A pilot's camera tilts between two upright cheeks at the nose of a quadcopter. One of these parts fills the gap on each side, holds the set angle by friction and ends the travel.

- Camera: 19 x 19 mm in front view, reaching 10 mm behind its pivot; 9 g. An M2 screw enters each side on the pivot.
- Cheeks: 3 mm thick, inner faces 26 mm apart, so the gap is 3.5 mm a side.
- Each cheek has a 2.4 mm hole on the pivot and two 4 mm holes, 5 mm to either side of it. Their line leans back 20° from upright.
- Travel: level to 40° up, set by hand.
- The part must not turn with the camera.
- Quantity: 1,000 a year.

The insert is a 3.5 mm plate that fills the gap exactly, so the side screw squeezes cheek, insert and camera together and friction holds the angle. Two 3.6 mm pegs enter the cheek's holes and keep it from turning. They are 2.6 mm long, short of the cheek's 3 mm, so they never hold the faces apart.

On the camera's side stand two 4 mm studs, 3 mm high. They lie 13.2 mm above and below the pivot and 2.6 mm behind it, measured along the line of the pegs. That line already leans 20°, the middle of the travel. The camera's top or bottom face therefore meets a stud 20° either way, at level and at 40°.

With pegs on one face and studs on the other, no flat sheet would do. Printing in PA12 makes both at once, without a tool for 1,000 a year.

CAD program (CadQuery, mm):

```python
"""Camera insert. Pegged to the cheek. The side screw squeezes it between cheek and camera, and so holds the tilt; its two studs end the tilt."""

import math

import cadquery as cq

M2_CLEAR = 2.4
CHEEK_X = 13
CAMERA_W = 19
TILT_RANGE = 40
STOP_D = 4
STOP_BEHIND = 7
PEG_D = 3.6
PEG_L = 2.6
PEG_PITCH = 10

flange = CHEEK_X - CAMERA_W / 2
tilt, stop_side = math.radians(TILT_RANGE / 2), (CAMERA_W + STOP_D) / 2
stud_x = STOP_BEHIND * math.cos(tilt) - stop_side * math.sin(tilt)
stud_y = STOP_BEHIND * math.sin(tilt) + stop_side * math.cos(tilt)

studs = (
    cq.Workplane("XY")
    .pushPoints([(stud_x, stud_y), (stud_x, -stud_y)])
    .circle(STOP_D / 2)
    .extrude(-3)
)

result = (
    cq.Workplane("XY")
    .polyline([
        (-6, -8),
        (stud_x - 2.5, -stud_y - 2.5),
        (6, -stud_y - 2.5),
        (6, stud_y + 2.5),
        (stud_x - 2.5, stud_y + 2.5),
        (-6, 8),
    ])
    .close()
    .extrude(flange)
    .edges("|Z and (not <X)")
    .fillet(2.5)
    .edges("|Z and <X")
    .fillet(5)
    .faces(">Z")
    .workplane(origin=(0, 0, 0))
    .rarray(1, PEG_PITCH, 1, 2)
    .circle(PEG_D / 2)
    .extrude(PEG_L)
    .faces(">Z")
    .edges()
    .chamfer(0.4)
    .union(studs)
    .faces("<Z")
    .workplane(origin=(0, 0, 0))
    .hole(M2_CLEAR)
)
```
